- Purpose: connect the incoming neutral cable of a 250 A panel board to its neutral bar.
- Bar: bare copper, vertical, 20 wide and 5 thick. The part lies on its front face, over an 8.4 hole for an M8 bolt. All positions count from that hole.
- The bar ends 12 above the hole. The washer of another bolt begins 19 below it.
- The M8 nut is in front, on a conical washer 18 across.
- Cable: stranded core, 70 to 150 mm², from above and parallel to the bar. The electrician clamps it from the front with a hand tool, without crimping. The part must not turn on the bar meanwhile.
- A cover lies 81 in front of the bar's face.
- Current: up to 250 A, continuous. Indoors, dry.
- Quantity: 1,500 a year.

A set screw clamps any core from 70 to 150 mm² without crimping. Foot, clamp body and heel share one side profile, so I saw the lug 25 wide from an aluminium extrusion, then drill and tap it. Aluminium's oxide would spoil the joint with copper, so it is tinned.

The 18 mm bore offers 254 mm² to a stranded 150 core and leaves walls of 3.5. The M16 screw is narrower than the bore and can run down into it until about 56 mm² is left, so it also grips a 70 core. The body is 34 high, which gives 12.5 of thread above the bore.

The foot is 24 long and 6.5 thick. It stops 7 short of the next bolt's washer, and the conical washer clears the body by 3. Beside the bolt hole it carries 250 / (16.6 × 6.5) = 2.3 A/mm².

Tightening the screw would swing the lug round its bolt. A heel 3 deep lies against the bar's top end and stops that.

The part in build123d (millimetres):

```python
"""Neutral lug."""

from build123d import *

TERMINAL_HOLE = 8.4
NEUTRAL_ENDS = (317, 559)
NEUTRAL_LUG_Y = 547
NEUTRAL_LUG = dict(width=25, tang=24, tang_t=6.5, hole=TERMINAL_HOLE, body=25, height=34, floor=3.5, bore=18, screw=16,
                   heel=NEUTRAL_ENDS[1] - NEUTRAL_LUG_Y)  # lug M8, 70 to 150 mm2
HEEL_W, HEEL_H = 6, 3  # lies against the bar's edge, so that a lug can't turn with its set screw
BORE_RUNOUT = 0.5
UP = (Align.CENTER, Align.CENTER, Align.MIN)
DOWN = (Align.CENTER, Align.CENTER, Align.MAX)


def make_lug(width, tang, tang_t, hole, body, height, floor, bore, screw, heel):
    with BuildPart() as lug:
        Box(width, tang, tang_t, align=UP)
        Hole(hole / 2)
        with Locations((0, heel + HEEL_W / 2)):
            Box(width, HEEL_W, HEEL_H, align=DOWN)
        with Locations((0, (tang + body) / 2)):
            Box(width, body, height, align=UP)
            with Locations((0, 0, floor + bore / 2)):
                Cylinder(bore / 2, body + 2 * BORE_RUNOUT, rotation=(90, 0, 0), mode=Mode.SUBTRACT)
                Cylinder(screw / 2, height, align=UP, mode=Mode.SUBTRACT)
    return lug.part


result = make_lug(**NEUTRAL_LUG)
```
